Door for a band saw's upper wheel housing. Measure right from the hinge axis and up from the housing's lower left corner.

The housing reaches 406 mm right and 425 mm up; its underside rises 5 degrees rightward. Its lips lie 14.5 mm behind the column's front, with which the door is flush. The wheel's hub screw stands 6.5 mm past them.

Two hinges at heights 103 and 336 have M4 screws 14 mm right, 12.5 mm above and below. The latch's M4 bush sits on the right edge, 231 mm up and 8.5 mm back. A 28 x 12 mm interlock plate sits inside at (86, 402.5).

A tension scale's marks, 72 mm behind the front, span 61 to 86 right and 33 to 58 up. Users' eyes: 500 mm in front, 270 mm up. Pane opening: 80 x 62 mm.

It must take knocks. 1,500 a year.

The hub screw stands out past the housing's lips, so a flat sheet laid on them would hit it. The door is a shallow tray instead, laser-cut from 1.5 mm DC01, folded on all four edges and powder-coated.

Its edges are 14 mm deep and stop 0.5 mm before the lips. Inside, the hub screw has 6.5 mm of air. The folds also stiffen the large face and give the latch's bush a wall to sit on, with a 4.5 mm hole at height 231. The lower edge slopes by 5 degrees like the housing's and lies 8 mm above its underside.

The window is centred 72 mm up, higher than the scale behind it, because users look down: their lines of sight cross the door between 63 and 85 mm. The opening runs from 41 to 103 mm.

The door weighs about 2.1 kg (0.177 m² x 1.5 mm x 7,850 kg/m³), so two hinges with M4 screws are enough.

The model, in FreeCAD:

```python
"""Upper door."""

import FreeCAD as App
import Part
from FreeCAD import Vector
from math import atan2, cos, degrees, radians, sin, tan

CLEAR = {4: 4.5, 5: 5.5, 6: 6.6, 8: 9, 10: 11, 12: 13}  # clearance holes
FRONT = -130
COLUMN_X = -160
SIDE_X = 247
HEAD_TOP = 1804
HEAD_LOW = 1379
HEAD_SLOPE = 5
DOOR_T, DOOR_DEEP, DOOR_X = 1.5, 14, -158
UPPER_DOOR_RISE = 8
HINGE_X = -159
HINGE_ZS = (1715, 1482, 846, 622)
HINGE_HOLE_X = 14
HINGE_HOLE_ZS = (-12.5, 12.5)
WINDOW_AT, WINDOW = (-91, 1451), (80, 62, 11)
LATCH_ZS = (1610, 740)
BUSH_Y = -121.5


def head_low(x):
    """Height of the upper housing's sloping underside."""
    return HEAD_LOW + (x - COLUMN_X) * tan(radians(HEAD_SLOPE))


def folded(x, t, deep):
    """Section at x of a sheet folded down along the X axis, bent with inside radius t."""
    def bend(r):
        """Start, middle and end of a bend's arc, from the sheet to the flange."""
        return [Vector(x, 2 * t - r * cos(a), -2 * t + r * sin(a)) for a in (radians(90), radians(45), 0)]

    outer, inner = bend(2 * t), bend(t)
    low_outer, low_inner = Vector(x, 0, -deep), Vector(x, t, -deep)
    return Part.Face(Part.Wire([
        Part.Arc(*outer).toShape(),
        Part.makeLine(outer[2], low_outer),
        Part.makeLine(low_outer, low_inner),
        Part.makeLine(low_inner, inner[2]),
        Part.Arc(*inner[::-1]).toShape(),
        Part.makeLine(inner[0], outer[0]),
    ]))


def tray(corners, t, deep):
    """A sheet with its face at z = 0 and each edge folded down; corners run anticlockwise."""
    points = [Vector(x, y, 0) for x, y in corners]
    flat, setbacks = [], []
    for k, p in enumerate(points):
        back = (points[k - 1] - p).normalize()
        on = (points[(k + 1) % len(points)] - p).normalize()
        angle = back.getAngle(on)
        flat.append(p + (back + on) * (2 * t / sin(angle)))
        setbacks.append(2 * t / tan(angle / 2))
    sheet = Part.Face(Part.makePolygon(flat + flat[:1])).extrude(Vector(0, 0, -t))

    flanges = []
    for k, p in enumerate(points):
        n = (k + 1) % len(points)
        way = points[n] - p
        length, start, end = way.Length, setbacks[k], setbacks[n]
        bent = folded(start + 0.5, t, deep).extrude(Vector(length - start - end - 1, 0, 0))  # the corners keep their bend reliefs
        lower = Part.makeBox(length - (start + end) / 2 - 0.4, t, deep - 2.5 * t,
                             Vector(start / 2 + 0.2, 0, -deep))
        place = App.Placement(p, App.Rotation(Vector(0, 0, 1), degrees(atan2(way.y, way.x))))
        flanges += [s.transformed(place.toMatrix()) for s in (bent, lower)]
    return sheet.multiFuse(flanges).removeSplitter()


left, right = DOOR_X - HINGE_X, SIDE_X - HINGE_X
door = tray([(left, UPPER_DOOR_RISE), (right, head_low(SIDE_X) - HEAD_LOW + UPPER_DOOR_RISE),
             (right, HEAD_TOP - HEAD_LOW), (left, HEAD_TOP - HEAD_LOW)], DOOR_T, DOOR_DEEP)

width, height, radius = WINDOW
window = Part.makeBox(width, height, DOOR_T,
                      Vector(WINDOW_AT[0] - HINGE_X - width / 2, WINDOW_AT[1] - HEAD_LOW - height / 2, -DOOR_T))
window = window.makeFillet(radius, [e for e in window.Edges if e.BoundBox.ZLength > DOOR_T / 2])

holes = [Part.makeCylinder(CLEAR[4] / 2, DOOR_T, Vector(HINGE_HOLE_X, z + dz - HEAD_LOW, -DOOR_T))
         for z in HINGE_ZS[:2] for dz in HINGE_HOLE_ZS]
holes.append(Part.makeCylinder(CLEAR[4] / 2, DOOR_T,
                               Vector(right - DOOR_T, LATCH_ZS[0] - HEAD_LOW, FRONT - BUSH_Y), Vector(1, 0, 0)))

result = door.cut([window] + holes)
Part.show(result)
```
